Double-acting piston for a compact gripper, 1,200 a year. All heights in millimetres from the jaw faces, with the piston at its rear stop; it travels 11.5 forwards from there.

The cylinder is a hard-anodised 55 bore with its floor at 23.2. A boss 24 across stands on the floor up to 30 and is the front stop. The rear stop is the cap's face at 43.8, which has a recess 33 across up to 47.3.

The piston drives a 14.94 steel shank that comes through the boss and ends at 43.2, with an M6 thread in its end. Round the thread, a 7 × 1.5 O-ring lies in a seat 10 across and 1.15 deep. That shank may push sideways with up to 2,210 N, shared between its own bore and the piston's guide.

Magnetic switches outside the cylinder must see the piston, so it carries a ring magnet 50 × 42 × 3. Air is filtered, 8 bar at most.

The piston is short and round, so it is turned from 7075-T6 and hard anodised. 

It is a cup. The 25 mm recess passes over the boss with 0.5 mm to spare all round, and its bottom at 41.5 lands on the boss after 11.5 mm. At the rear, the ring round the hub lands on the cap at 43.8.

Aluminium must not rub on the bore, so the body is 54.7 mm, 0.15 mm clear a side. One groove takes a 2.5 mm guide ring, which carries the piston's share of the side load, and a 3.2 mm groove takes an X-ring.

A 15 mm pilot centres the piston on the shank. The 32 mm hub reaches 47, which gives 3.8 mm of metal for the countersink of the M6 screw. The pilot's flat bottom presses on the shank's O-ring, so no air slips past the screw from one side of the piston to the other.

The magnet is glued into a groove open to the rear and stays 0.3 mm below the stop. Only 0.85 mm of wall remains between it and the guide ring's groove; the magnet backs that wall.

The part in CadQuery (millimetres):

```python
"""Piston."""

import cadquery as cq

SEAM_Z = 43.8
EDGE = 0.3  # edge break
LEAD = 0.5  # lead-in chamfer
FINE_EDGE = 0.2  # finer edge break, at the rim and the pilot's mouth
CLEAR = {2: 2.4, 2.5: 2.7, 3: 3.3, 4: 4.5, 6: 6.6, 8: 8.5}
SINK = {2.5: 5.7, 4: 9.2, 6: 13.6}  # countersinks for ISO 10642 heads
STROKE = 11.5
BOSS_Z = 30
SHANK_END_Z = 43.2
PISTON_M = 6
PISTON_D, PISTON_Z, PISTON_BACK_Z, HUB_D, HUB_Z = 54.7, 35, 43.1, 32, 47
RECESS_D, PILOT_D = 25, 15
XRING_GROOVE_D = 50.4
XRING_GROOVE_W = 3.2
XRING_Z = 37.4
BAND_W = 2.5
BAND_GROOVE_D = 51.8
BAND_Z = 41.05
MAGNET_OD, MAGNET_ID, MAGNET_H, MAGNET_Z, GLUE_GAP = 50, 42, 3, 40.5, 0.1
OUTWARD = (False, True)
FAR = 60  # cuts run out this far

rim, hub, seat, stop_z = PISTON_D / 2, HUB_D / 2, (MAGNET_ID - GLUE_GAP) / 2, BOSS_Z + STROKE

# A cup over the floor's boss, with the shank's pilot; the ring round the hub stops on the cap
piston = (
    cq.Workplane("XZ")
    .polyline([
        (0, SHANK_END_Z), (PILOT_D / 2, SHANK_END_Z), (PILOT_D / 2, stop_z + FINE_EDGE), (PILOT_D / 2 + FINE_EDGE, stop_z), (RECESS_D / 2, stop_z),
        (RECESS_D / 2, PISTON_Z + EDGE), (RECESS_D / 2 + EDGE, PISTON_Z), (rim - FINE_EDGE, PISTON_Z), (rim, PISTON_Z + FINE_EDGE),
        (rim, PISTON_BACK_Z - FINE_EDGE), (rim - FINE_EDGE, PISTON_BACK_Z), (seat, PISTON_BACK_Z), (seat, SEAM_Z - EDGE), (seat - EDGE, SEAM_Z),
        (hub, SEAM_Z), (hub, HUB_Z - LEAD), (hub - LEAD, HUB_Z), (0, HUB_Z)])
    .close()
    .revolve(360, (0, 0, 0), (0, 1, 0))
)

# Grooves for the X-ring, the guide ring and the magnet
grooves = (
    cq.Workplane("XZ")
    .moveTo(XRING_GROOVE_D / 2, XRING_Z)
    .rect(FAR, XRING_GROOVE_W, centered=OUTWARD)
    .moveTo(BAND_GROOVE_D / 2, BAND_Z)
    .rect(FAR, BAND_W, centered=OUTWARD)
    .moveTo(seat, MAGNET_Z + MAGNET_H / 2)
    .rect((MAGNET_OD - MAGNET_ID) / 2 + GLUE_GAP, MAGNET_H, centered=OUTWARD)
    .revolve(360, (0, 0, 0), (0, 1, 0))
)

result = (
    piston.cut(grooves)
    .faces(">Z")
    .workplane(origin=(0, 0, HUB_Z))
    .cskHole(CLEAR[PISTON_M], SINK[PISTON_M], 90)
)
```
